This pad softens the lower end stop of a wafer lift. A steel disc, 44 mm across, is screwed to the top of a 20 mm guide rod; the pad sits under the disc, round the rod, and lands on a flat aluminium block with a 22 mm hole for the rod. At the lift's home position the disc's underside is 7 mm above the block. The lift needs 3 mm of free travel below home, and other parts touch at 6 mm. An inductive sensor stands 1 mm off the disc's rim and reaches down beside the pad. A stalled drive can press with 630 N, on top of 90 N of weight, in room air with some grease about. 100 are needed a year.

The pad must fill part of a 7 mm gap: more than 1 mm, so that the lift stops before other parts meet, and at most 4 mm. At 3 mm it touches 4 mm below home and may still be squeezed by just under 2 mm.

It is a plain ring of NBR, which stands grease, cut by laser from 3 mm sheet and glued to the disc. No mould is needed for so simple a shape.

The outside is 43 mm, half a millimetre inside the disc's rim all round, so the pad keeps 1.5 mm from the sensor's face. The 21 mm hole clears the rod by 0.5 mm a side. On the block, the area outside its 22 mm hole is 1,070 mm², so 720 N gives 0.67 MPa, modest for solid rubber.

CAD program (CadQuery, mm):

```python
"""Stop pad."""

import cadquery as cq

GUIDE_D = 20
DISC_D = 44
PAD_T = 3

d = DISC_D - 1
bore = GUIDE_D + 1
length = PAD_T

result = cq.Workplane("XY").circle(d / 2).circle(bore / 2).extrude(length)
```
